A rotary encoder's wiper has three joined arms, 120° apart. This contact is the ground side: whenever one arm touches an output track, another must touch this piece.

Datum: shaft axis and board face. Angles run anticlockwise from +x, seen from the shaft tip.

- The arms sweep between 3.2 and 4.0 mm radius on a face 1.5 mm high, flush in a plastic base.
- Output track A lies between 98.5° and 206.5°, and B between −26.5° and 81.5°.
- Stay 0.25 mm clear of both, and of their connecting arcs, which start at 4.5 mm radius and reach round to 240° and 300°. Their leads begin at x = ±1.8 mm.
- The middle, to 2.85 mm radius, belongs to a switch.
- Terminal: a 1.0 mm hole at x = 0, y = −7.5 mm in a 1.6 mm board, at most 2.5 mm proud below.
- 5 V, 10 mA, 15,000 cycles of one turn each way; 3,000,000 needed a year.

Shift each output track by one arm spacing and the ground contact must cover 213.5° to 326.5°. A solid sector from 212° to 328° does that with 1.5° to spare at each end. It still leaves 5.5° to either track, or 0.30 mm at the inner edge.

The sector runs from 3.1 to 4.2 mm radius: a little wider than the wiper's path, and 0.3 mm inside the connecting arcs.

It is stamped from 0.2 mm phosphor bronze with 2 µm of silver, in the same lead frame as the output tracks, so that one die sets the angles between them. The base is then moulded round it.

A 1.4 mm wide root leads straight out and leaves 1.1 mm to each neighbouring lead. It bends down into a 0.8 mm pin, 3.6 mm long below the board face, which passes the hole with room for solder. A raised bead stiffens the pin round its bend.

CAD program (OpenSCAD, mm):

```openscad
// Common track.

$fn = 96;

body_x = 11.0;
body_y = 12.0;
body_h = 6.4;
strip_t = 0.2;
strip_r = 0.6;
track_z = 1.5;
track_radii = [3.1, 4.2];
common_arc = 116;
code_row = -7.5;
pin_w = 0.8;
pin_l = 3.6;
root_w = 1.4;
root_z = 0.2;
root_taper = 0.2;
// a bead stiffens each pin, round its bend and down to near its tip
bead_w = 0.2;
bead_h = 0.1;
bead_y = 6.2;
bead_end = 0.8;
code_z = track_z - strip_t / 2;
eps = 0.01;

function arc(r, start, end, steps) =
    [for (i = [0 : steps])
        let (a = start + (end - start) * i / steps)
        r * [cos(a), sin(a)]];

// A strip bent down at the code row.
module strip() {
    outside = code_row - strip_t / 2;
    inside = code_row + strip_t / 2;
    top = code_z + strip_t / 2;
    bottom = code_z - strip_t / 2;
    bend = [inside + strip_r, bottom - strip_r];

    rotate([90, 0, 90])
        linear_extrude(body_x, center = true)
            polygon(concat(
                [[body_y / 2, top]],
                [for (p = arc(strip_r + strip_t, 90, 180, $fn / 4)) bend + p],
                // the pin's outline rounds the tip
                [[outside, -pin_l - eps], [inside, -pin_l - eps]],
                [for (p = arc(strip_r, 180, 90, $fn / 4)) bend + p],
                [[body_y / 2, bottom]]
            ));
}

module sector(radii, start, end) {
    polygon(concat(
        arc(radii[0], start, end, $fn / 2),
        arc(radii[1], end, start, $fn / 2)
    ));
}

// A pin below its bend, seen from the front.
module pin_outline() {
    wide = root_w / 2;
    narrow = wide - root_taper / tan(35);

    rotate([90, 0, 0])
        linear_extrude(2 * body_y, center = true)
            translate([0, root_z]) {
                // base
                translate([-body_x / 2, 0])
                    square([body_x, body_h]);
                // root
                polygon([[-wide, 0], [wide, 0], [narrow, -root_taper], [-narrow, -root_taper]]);
                // pin
                hull() {
                    circle(d = pin_w);
                    translate([0, pin_w / 2 - pin_l - root_z])
                        circle(d = pin_w);
                }
            }
}

// The wide part of a pin, from inside the base to beyond its bend.
module root_plan(start, row) {
    translate([-root_w / 2, row - strip_t])
        square([root_w, start - row + 1.5 * strip_t]);
}

// A bead's outside or inside, swept along a pin's middle plane; height is that of its foot above this plane.
module bead(height) {
    bend_r = strip_r + strip_t / 2;
    bend = [code_row + bend_r, code_z - bend_r];
    steps = $fn / 4;

    // points of the path in y and z, each with the angle of the bead's upward direction
    path = concat(
        [[[-bead_y, code_z], 90]],
        [for (i = [0 : steps])
            let (a = 90 + 90 * i / steps)
            [bend + bend_r * [cos(a), sin(a)], a]],
        [[[code_row, bead_end - pin_l], 180]]
    );

    foot = bead_w / 2 + bead_h;
    crest = bead_w / 2;
    profile = [
        [-foot, -eps], [foot, -eps], [foot, 0],
        [crest, bead_h], [-crest, bead_h], [-foot, 0]
    ];
    n = len(profile);
    last = len(path) - 1;

    polyhedron(
        points = [for (s = path, p = profile)
            let (h = height + p[1])
            [p[0], s[0][0] + h * cos(s[1]), s[0][1] + h * sin(s[1])]],
        faces = concat(
            [[for (j = [0 : n - 1]) j]],
            [for (i = [0 : last - 1], j = [0 : n - 1])
                let (k = (j + 1) % n)
                [i * n + k, i * n + j, (i + 1) * n + j, (i + 1) * n + k]],
            [[for (j = [n - 1 : -1 : 0]) last * n + j]]
        )
    );
}

module plan() {
    linear_extrude(2 * body_h, center = true) {
        sector(track_radii, -90 - common_arc / 2, -90 + common_arc / 2);
        root_plan(-(track_radii[0] + track_radii[1]) / 2, code_row);
    }
}

difference() {
    union() {
        intersection() {
            strip();
            plan();
            pin_outline();
        }
        // ridge
        bead(strip_t / 2);
    }
    // groove
    bead(-strip_t / 2);
}
```
